Design the tray of a shallow tool drawer in a workshop cabinet, for 5 kg of hand tools up to 300 mm long; it opens 180 mm. Take the middle of the front plate's back face as datum. The front plate is 514 × 102 mm and 3 mm thick, with two corners cut off by 50 mm across and 62 mm in height. Ball slides, 250 mm long and 45 mm high, start 3.5 mm behind the datum, and their inner faces stand 200 mm to each side. Each has M4 threads at 33.5 and 153.5 mm back, on the centre height. A frame rail passes 71 mm above centre, and a motor hangs 313 mm back. Yearly need: 200.

Five kilograms of tools ask for little strength, so 1.5 mm DC01 is enough, laser-cut as one blank and folded up. The slides fix the outside width at 400 mm, which leaves 397 mm inside for a 300 mm tool.

I make the tray 255 mm deep. That covers the slides, which end at 253.5 mm, and stays 58 mm clear of the motor. Sides and back are 82 mm high, 10 mm inside the front plate's edges at top and bottom, and narrow enough to hide behind its cut corners.

The front is left open because the front plate closes it and is welded on. At the rear, the side walls stop 4 mm short of the back's outer face, and the back stops 4 mm short of each side's outer face. These open corners let all three walls fold without tearing and need no weld. Four 4.5 mm holes take the slide screws from inside.

The model, in CadQuery:

```python
"""Drawer box. Y runs to the rear from the front plate's back face; Z starts at the tray's underside, 41 mm below the datum."""

import cadquery as cq

CLEAR = {3: 3.4, 4: 4.5, 5: 5.5, 6: 6.6, 8: 9}
SKIN_T = 1.5
BEND_R = 2
BOX_W = 400
BOX_H = 82
BOX_D = 255
SLIDE_SCREWS = (30, 150)


def block(width, depth, bends, radius):
    """A block as high as the box, from Y = 0 and Z = 0, with its bend edges rounded."""
    return (
        cq.Workplane("XY")
        .box(width, depth, BOX_H, centered=(True, False, False))
        .edges(bends)
        .fillet(radius)
    )


CORNER_RELIEF = BEND_R + SKIN_T + 0.5
SLIDE_BACK = 3.5

# floor and side walls
channel_depth = BOX_D - CORNER_RELIEF
channel = block(BOX_W, channel_depth, "|Y and <Z", BEND_R + SKIN_T).cut(
    block(BOX_W - 2 * SKIN_T, channel_depth, "|Y and <Z", BEND_R).translate((0, 0, SKIN_T))
)

# floor and rear wall
back_width = BOX_W - 2 * CORNER_RELIEF
back = block(back_width, BOX_D, ">Y and <Z", BEND_R + SKIN_T).cut(
    block(back_width, BOX_D - SKIN_T, ">Y and <Z", BEND_R).translate((0, 0, SKIN_T))
)

# slide screws, through both side walls
screws = (
    cq.Workplane("YZ", origin=(0, SLIDE_BACK, BOX_H / 2))
    .pushPoints([(y, 0) for y in SLIDE_SCREWS])
    .circle(CLEAR[4] / 2)
    .extrude(BOX_W / 2, both=True)
)

result = channel.union(back).cut(screws)
```
